Three carriages of a toaster's lift slide on one upright rod, which keeps them upright and in line. Heights are from the floor of its socket in the plastic base.

- Socket: 5.2 mm across at its floor, 4.9 mm deep.
- Top frame: 0.8 mm sheet with its underside at 175.5 mm and a 5.2 mm hole. It goes on last and must keep the rod from coming out.
- Bearings: filled PTFE, 5.1 mm bore, run dry. The highest one reaches 173.0 mm.
- The rod is passed down through the bearings from above.
- Load: someone leans on the lever, and two bearings at 11.4 and 74.4 mm press sideways in opposite directions with 34 N each.
- The case leaves room up to 185 mm.
- Warm, sometimes damp kitchen air for years.
- 200,000 a year.

What matters is a smooth, straight 5 mm surface that won't rust under dry PTFE. Drawn wire already has the size and finish, so I crop it from C10C cold-heading steel and nickel plate it 20 µm thick. Thinner nickel has pores, through which damp air would rust the steel. Plated, the rod is 5.04 mm across, which leaves 0.06 mm in the bearings.

The frame can hold the rod down only if the rod has a shoulder, and there is just 2.5 mm between the highest bearing and the frame. A collar 9 mm across and 1.2 mm thick sits there, from 174.0 to 175.2 mm. It leaves 1 mm to the bearing and 0.3 mm to the frame. The collar uses under 4 mm of wire, so one heading blow forms it, with no ring to fit and no machining.

The rod is 179.5 mm long and stands 3.2 mm above the frame. Both ends are chamfered 0.5 mm to enter bearings, socket and frame.

Leaning on the lever bends it most at the upper bearing: about 1,270 N mm, or 103 MPa.

CAD program (FreeCAD, mm):

```python
"""Guide rod. Its foot stands in the base; its collar, just under the top frame, keeps it there.
Heights here are from the table, 7.5 mm below the floor of the rod's socket."""

import FreeCAD as App
import Part
from FreeCAD import Vector

FRAME_Z = 183
ROD_D = 5
ROD_FOOT = 7.5
COLLAR_D = 9
COLLAR_Z = 181.5
COLLAR_T = 1.2
ROD_SECTION = [(0, ROD_FOOT), (ROD_D / 2 - 0.5, ROD_FOOT), (ROD_D / 2, ROD_FOOT + 0.5), (ROD_D / 2, COLLAR_Z), (COLLAR_D / 2, COLLAR_Z), (COLLAR_D / 2, COLLAR_Z + COLLAR_T),
               (ROD_D / 2, COLLAR_Z + COLLAR_T), (ROD_D / 2, FRAME_Z + 3.5), (ROD_D / 2 - 0.5, FRAME_Z + 4), (0, FRAME_Z + 4)]


def turned(*points):
    """A half section of (radius, height) points, revolved about z."""
    outline = [Vector(r, 0, z) for r, z in points]
    section = Part.Face(Part.makePolygon(outline + outline[:1]))
    return section.revolve(Vector(0, 0, 0), Vector(0, 0, 1), 360)


result = turned(*ROD_SECTION)
Part.show(result)
```
